Please design the core that joins a propeller to its motor. The rotor turns counterclockwise seen from above, and users fit and remove the propeller often, with fingers or a 10 mm spanner.

Take the motor's seat face as zero. An M6 x 1 right-hand stud rises 7.5 mm from it, and the seat is 12.5 mm across. The propeller's hub is moulded nylon, 16.5 mm across and 5.6 mm thick, with its middle 8.3 mm above the seat. Core and hub must be one piece for the user.

Peak torque is 0.18 N m, thrust 13 N upward, speed 9,800 rpm. It must not unscrew in flight. Volume is 12,000 a year.

A nylon thread would wear with frequent changes, so the core is 6061-T6, turned from bar, and goes into the propeller's mould as an insert.

The thread is right-hand. Air drag holds the propeller back against a counterclockwise motor, which tightens it. It is 9 mm deep, so the 7.5 mm stud never bottoms before the foot seats.

The body is 12.5 mm round, matching the motor's seat, with two flats 10 mm apart over its whole 11.8 mm length. Inside the hub the flats carry the torque; below it, the 5.5 mm neck offers them to a spanner. A waist 11.2 mm across and 2.5 mm high, at the middle of the hub, fills with nylon and locks the core against thrust. The nylon outside the round sides is still 2 mm thick.

The top is closed and stands 0.7 mm above the hub.

The part in CadQuery (millimetres):

```python
"""Hub nut CCW. Moulded into the hub; its neck seats on the motor. M6 x 1, right hand. z = 0 is the middle of the hub."""

import cadquery as cq

STUD_D = 6
HUB_H = 5.6
NECK_H = 5.5
NUT_PROUD = 0.7
NUT_D, NUT_WAIST, NUT_FLATS, NUT_THREAD = 12.5, 11.2, 10, 9
NUT_BORE, NUT_WAIST_W = 10.7, 2.5
thread = True

foot, top, step = -HUB_H / 2 - NECK_H, HUB_H / 2 + NUT_PROUD, NUT_WAIST_W / 2
nut = (
    cq.Workplane("XZ")
    .polyline([(0, foot), (NUT_D / 2, foot), (NUT_D / 2, -step), (NUT_WAIST / 2, -step), (NUT_WAIST / 2, step), (NUT_D / 2, step), (NUT_D / 2, top), (0, top)])
    .close()
    .revolve(360, (0, 0), (0, 1))
    .faces("<Z or >Z")
    .edges("%CIRCLE")
    .chamfer(0.3)
    .intersect(cq.Workplane("XY").box(2 * NUT_D, NUT_FLATS, 4 * NUT_D))
)
if thread:
    bottom = cq.Workplane("XY", origin=(0, 0, foot))
    nut = nut.cut(bottom.circle(STUD_D / 2).extrude(NUT_THREAD))
    nut = nut.cut(bottom.circle(STUD_D / 2 - 0.5).extrude(NUT_BORE))

result = nut
```
